This shaft carries the rotor of a small turbo pump at 80,000 rpm, in vacuum. Heights are from the lower bearing's underside.
- Two ball bearings, 8 mm bore and 6 mm wide, start at 0 and 59 mm.
- Between them the motor's core, 9.98 mm bore, is pressed on from 10 to 32 mm.
- The aluminium rotor starts at 65 mm, on the upper bearing's inner ring. Its bore is 7.5 mm up to 92 mm, then 6.5 mm up to 102 mm, where an M6 nut 5.2 mm high clamps it. Free height above the nut's seat: 16 mm.
- At speed the rotor's bore sees up to 185 MPa and widens. The rotor must stay centred.
- The rotor goes on warm from above and must come off again. Only the shaft's lower end can be held while the nut is turned.
- 500 a year.

Everything that spins has to stay on one axis, so I turn the shaft from both ends and grind its journals and seats. 17-4PH is strong and needs no plating in vacuum.

The journals are 8.005 mm, a light press in the bearings. The 10 mm middle takes the motor's core and gives both bearings a shoulder. The nut clamps rotor and upper bearing against the upper one.

The rotor sits 0.03 mm tight on two short lands, 7.53 and 6.53 mm across. At 185 MPa its bore grows by 185 / 71,700 x 7.5 = 0.019 mm, so some grip is left. Each land holds over only 5 mm, and both start to grip together. The rotor therefore slides freely until 5 mm from home.

The thread runs 10 mm past the nut's seat, so the nut can catch early and draw the rotor down. A 4 mm hexagon socket in the lower end takes the key that holds the shaft.

CAD program (FreeCAD, mm):

```python
"""Turbo shaft. The lower bearing's underside is at z = 10, so z is the brief's height plus 10."""

import math

import FreeCAD as App
import Part
from FreeCAD import Vector

TIGHT = 0.005
SPINDLE_BEARINGS = (10, 69)
NUT_Z = 112
ROTOR_BORES = (7.5, 6.5)
ROTOR_GRIP = 0.03
LAND = 5
SHAFT_KEY = 4
ROTOR_NOSE = SPINDLE_BEARINGS[1] + 6


def rod(d, z0, z1):
    return Part.makeCylinder(d / 2, z1 - z0, Vector(0, 0, z0))


def hexagon(flats, z0, z1):
    r = flats / 2 / math.cos(math.radians(30))
    angles = [math.radians(60 * i) for i in range(6)]
    points = [Vector(r * math.cos(a), r * math.sin(a), z0) for a in angles]
    section = Part.Face(Part.makePolygon(points + points[:1]))
    return section.extrude(Vector(0, 0, z1 - z0))


def turned(*points):
    """Revolves a half section given as (diameter, z)."""
    corners = [Vector(d / 2, 0, z) for d, z in points]
    half = Part.Face(Part.makePolygon(corners + corners[:1]))
    return half.revolve(Vector(0, 0, 0), Vector(0, 0, 1), 360)


(low, high), journal, tip = SPINDLE_BEARINGS, 8 + TIGHT, NUT_Z + 2 * LAND
lower, upper = (d + ROTOR_GRIP for d in ROTOR_BORES)
shaft = turned((0, low), (7, low), (journal, low + 0.5), (journal, low + 6), (10, low + 6), (10, high), (journal, high), (journal, ROTOR_NOSE - 0.5),
               (lower, ROTOR_NOSE - 0.5), (lower, ROTOR_NOSE + LAND), (upper, ROTOR_NOSE + LAND + 2), (upper, NUT_Z - LAND), (6, NUT_Z - LAND + 1),
               (6, tip - 0.5), (5, tip), (0, tip))
shaft = shaft.cut(rod(SHAFT_KEY, low, low + 6))
shaft = shaft.cut(hexagon(SHAFT_KEY + 0.05, low, low + 4))

result = shaft.removeSplitter()
Part.show(result)
```
